This is the folding propeller blade for the two rotors that turn clockwise seen from above. Two blades share a rotor, each free to swing on its own pivot, 5 mm from the shaft.

The pivot is a steel shoulder 2.2 across and 3.45 long, standing on a pad 4.4 across. Above it is a head 3.8 across and 1.1 high. The blade must turn freely with about 0.3 mm of end play. Take the pad as z = 0. The body's crown comes up to z = -6 under the inner edge of the disc, and the neighbouring shaft is 132 mm away with an equal rotor.

Hover is 7,600 rpm and full power 10,500. At full power a rotor lifts 90 g and takes 9 mN m. The blades will hit furniture. We need 400,000 a year.

At 10,500 rpm a 0.7 g blade with its centre of mass 28 mm from the shaft pulls 0.0007 x 0.028 x 1,100² = 24 N on its pivot. PA6 is tough enough for knocks and slides on steel without grease, and moulding gives the twist for nothing.

The hub is 5.8 across with a 2.5 bore. Its two side walls carry 24 / (2 x 1.65 x 3.15) = 2.3 MPa. The seat for the screw's head is 3.15 above the pad, which leaves the 0.3 of end play, and lies in a recess.

The blade reaches 55.5 mm from the pivot. That makes a 121 mm disc, 11 mm clear of the next. Pitch falls from 21° near the root to 9° at the tip, because the tip moves faster. Thickness goes from 1.7 to 0.7, with edges 0.5 thick so that they fill.

CAD program (CadQuery, mm):

```python
"""Blade B."""

import math
import cadquery as cq

ROOT_D, ROOT_H, ROOT_BORE, ROOT_SEAT = 5.8, 4.4, 2.5, 3.15
PIVOT_HEAD = (3.8, 1.1)
BLADE_L, BLADE_EDGE = 55.5, 0.5
BLADE = [(1.5, 2.1, -2.1, 3, 0, 1.7, 0), (6, 3.9, -4.6, 3.2, 14, 1.5, 0.2), (11, 5, -6.8, 3.4, 21, 1.3, 0.5), (19, 5.1, -9.1, 3.3, 19, 1.1, 0.7), (28, 4.6, -9.3, 2.8, 16, 1, 0.7),
         (38, 3.6, -8.4, 1.9, 13, 0.9, 0.55), (48, 2.6, -6.5, 0.6, 10, 0.8, 0.35), (53, 1.9, -5.2, -0.1, 9, 0.75, 0.25), (BLADE_L, 0.9, -4.4, -0.5, 9, 0.7, 0.15)]


def tan(degrees):
    return math.tan(math.radians(degrees))


def curve(rows, x, first=0.0):
    """The size at x on a smooth curve through rows (x, size), which starts with the slope first, ends level and never overshoots."""
    rates = [(b[1] - a[1]) / (b[0] - a[0]) for a, b in zip(rows, rows[1:])]
    slopes = [first, *(2 * p * q / (p + q) if p * q > 0 else 0 for p, q in zip(rates, rates[1:])), 0]
    k = min(max(sum(row[0] <= x for row in rows) - 1, 0), len(rates) - 1)
    (x0, a), (x1, b) = rows[k:k + 2]
    h, t = x1 - x0, min((x - x0) / (x1 - x0), 1)
    return (1 + 2 * t) * (1 - t) ** 2 * a + t * (1 - t) ** 2 * h * slopes[k] + t * t * (3 - 2 * t) * b + t * t * (t - 1) * h * slopes[k + 1]


def turned(profile):
    """A body of revolution: profile is (radius, height) about z."""
    return cq.Workplane("XZ").polyline(profile).close().revolve(360, (0, 0, 0), (0, 1, 0))


def blade_line(x, hand):
    """Leading edge, top of the camber line and trailing edge at x, and the thickness there."""
    lead, trail, height, pitch, thick, camber = (curve([(row[0], row[k]) for row in BLADE], max(x, BLADE[0][0]), (BLADE[1][k] - BLADE[0][k]) / (BLADE[1][0] - BLADE[0][0])) for k in range(1, 7))
    return [cq.Vector(x, hand * y, height + y * tan(pitch) + bow) for y, bow in ((lead, 0), ((lead + trail) / 2, camber), (trail, 0))], thick


def blade_stations():
    return [BLADE[0][0] + (BLADE_L - BLADE[0][0]) * k / 24 for k in range(25)]


def make_blade(hand):
    sections = []
    for x in blade_stations():
        (lead, middle, trail), thick = blade_line(x, hand)
        edge, bulge = cq.Vector(0, 0, BLADE_EDGE / 2), cq.Vector(0, 0, thick / 2)
        sections.append(cq.Wire.assembleEdges([
            cq.Edge.makeSpline([lead + edge, middle + bulge, trail + edge], parameters=[0, 1, 2]),
            cq.Edge.makeLine(trail + edge, trail - edge),
            cq.Edge.makeSpline([trail - edge, middle - bulge, lead - edge], parameters=[0, 1, 2]),
            cq.Edge.makeLine(lead - edge, lead + edge),
        ]))
    r, widest = ROOT_D / 2, BLADE[0][3]
    root = turned([(0, 0), (r - 0.3, 0), (r - 0.08, 0.3), (r, widest - 0.1), (r, widest + 0.1), (r - 0.04, ROOT_H - 0.25), (r - 0.25, ROOT_H), (0, ROOT_H)])

    # pivot bore, and the seat of the pivot head with 2 degrees of draft
    bore, seat, top = ROOT_BORE / 2, (PIVOT_HEAD[0] + 0.3) / 2, ROOT_H + 1
    core = turned([(0, -1), (bore, -1), (bore, ROOT_SEAT), (seat, ROOT_SEAT), (seat + (top - ROOT_SEAT) * tan(2), top), (0, top)])

    return root.union(cq.Workplane(obj=cq.Solid.makeLoft(sections))).cut(core)


result = make_blade(-1)
```
